A lever drives this piece to pump oil at 700 bar; we build 600 pumps a year. Take the axis of the lever's 8 mm pin as the datum, with the piece fully forward, and measure towards the oil.

The lever has a fork slot 10.4 mm wide for this piece. The slot keeps this width to 12 mm above the pin, and its cheeks reach 11 mm from the pin towards the pump. From the forward position the lever's top swings back by 30°. The pump body's tail face is at 21 mm and should end the forward stroke. Its bore is 14.5 mm wide down to 68 mm, then 8 mm down to 125 mm, where the valves begin. Two 4 mm pins cross the wide bore at 35.5 mm, 6.2 mm either side of the axis, and must end the back stroke after 15.8 mm.

The pump has to clear itself of air, so leave little dead space in front. The seal must travel with this piece. The oil is clean and mineral.

The oil pushes back with 50 mm² × 70 MPa = 3.5 kN, and the stem slides under it at every stroke. I make it from 42CrMo4, turned, hardened and ground.

The stem is 7.96 mm in the 8 mm bore. It ends at 123 mm, only 2 mm short of the bore's end, so little air is left in front of it. A groove 3 mm behind the tip holds an O-ring and a back-up ring; with the seal so far forward, most of the pump's body stays free of pressure.

A flange, 14.4 mm in diameter and 5 mm long, has its rear face at 53.3 mm. It meets the two pins after 15.8 mm, while the stem passes between them with 0.2 mm a side.

The head is 17 mm round where it meets the tail face. Beyond that it is flattened to 10 mm for the fork and bored for the pin.

The part in CadQuery (millimetres):

```python
"""Plunger. The origin is the axis of the lever's pin; x runs away from the oil, so the brief's distances are negative here."""

import cadquery as cq
from math import cos, radians, sin, sqrt

BARREL_X = 196
BARREL_L = 98
STRAP_T = 3
STRAP_X = BARREL_X + BARREL_L
BODY_X = STRAP_X + STRAP_T
BODY_L = 66
STOP_D = 4
WASHER_T = 1.5
PUMP_X = BODY_X + BODY_L + WASHER_T
PUMP_L = 122.5
TAIL = (66, 112.5)
PLUNGER_D = 8
PLUNGER_BORE_L = 104
FLANGE_D = 14.5
FLANGE_L = 5
END_PINS = [(108, 0, k * (PLUNGER_D + STOP_D + 0.4) / 2) for k in (-1, 1)]  # end the plunger's back stroke
CLEVIS_X = PUMP_X + TAIL[0] + 0.25
CLEVIS_L = 46
LEVER_X, LEVER_ARM, LEVER_SWING, PIVOT_D = 508, 32, 30, 8
LINK_T = 10
CLEVIS_R = 14
CLEVIS_PIN = CLEVIS_L - CLEVIS_R
LINK_L = LEVER_X - CLEVIS_X - CLEVIS_PIN
PUMP_STROKE = LEVER_ARM * sin(radians(LEVER_SWING)) - LINK_L + sqrt(LINK_L**2 - (LEVER_ARM * (1 - cos(radians(LEVER_SWING))))**2)
HEAD_D, HEAD_BACK, HEAD_SHOULDER, HEAD_X = 17, 8, 17.5, PUMP_X + PUMP_L - LEVER_X  # the plunger's origin is its eye
PLUNGER_TIP, FLANGE_X = HEAD_X - PLUNGER_BORE_L + 2, PUMP_X + END_PINS[0][0] - STOP_D / 2 - PUMP_STROKE - LEVER_X
PLUNGER_OUT = [(PLUNGER_TIP, FLANGE_X - FLANGE_L, PLUNGER_D - 0.04, 0.8, 0), (FLANGE_X - FLANGE_L, FLANGE_X, FLANGE_D - 0.1, 0.5, 0),
               (FLANGE_X, HEAD_X, PLUNGER_D, 0, 0), (HEAD_X, HEAD_BACK, HEAD_D, 0, 0.5)]
PLUNGER_GROOVE = (PLUNGER_TIP + 3, 3.15, 5.6)


def contour(rows):
    """Corners (x, radius) of a turned outline."""
    points = []
    for x0, x1, d, a, b in rows:
        for point in (x0, d / 2 - a), (x0 + a, d / 2), (x1 - b, d / 2), (x1, d / 2 - b):
            if not points or point != points[-1]:
                points.append(point)
    return points


def spin(rows):
    """Revolves rows about x."""
    points = contour(rows)
    points = [(points[0][0], 0), *points, (points[-1][0], 0)]
    return cq.Workplane("XY").polyline(points).close().revolve(360, (0, 0, 0), (1, 0, 0))


groove_x, groove_width, groove_d = PLUNGER_GROOVE
groove = (
    cq.Workplane("YZ", origin=(groove_x, 0, 0))
    .circle(groove_d)
    .circle(groove_d / 2)
    .extrude(groove_width)
)

flat = (
    cq.Workplane("XY")
    .box(HEAD_SHOULDER + HEAD_BACK, HEAD_D, 2 * HEAD_D, centered=(False, False, True))
    .translate((-HEAD_SHOULDER, LINK_T / 2, 0))
)

eye = cq.Workplane("XZ").circle(PIVOT_D / 2).extrude(HEAD_D, both=True)

plunger = (
    spin(PLUNGER_OUT)
    .cut(groove)
    .cut(flat)
    .cut(flat.mirror("XZ"))
    .cut(eye)
)

result = plunger
```
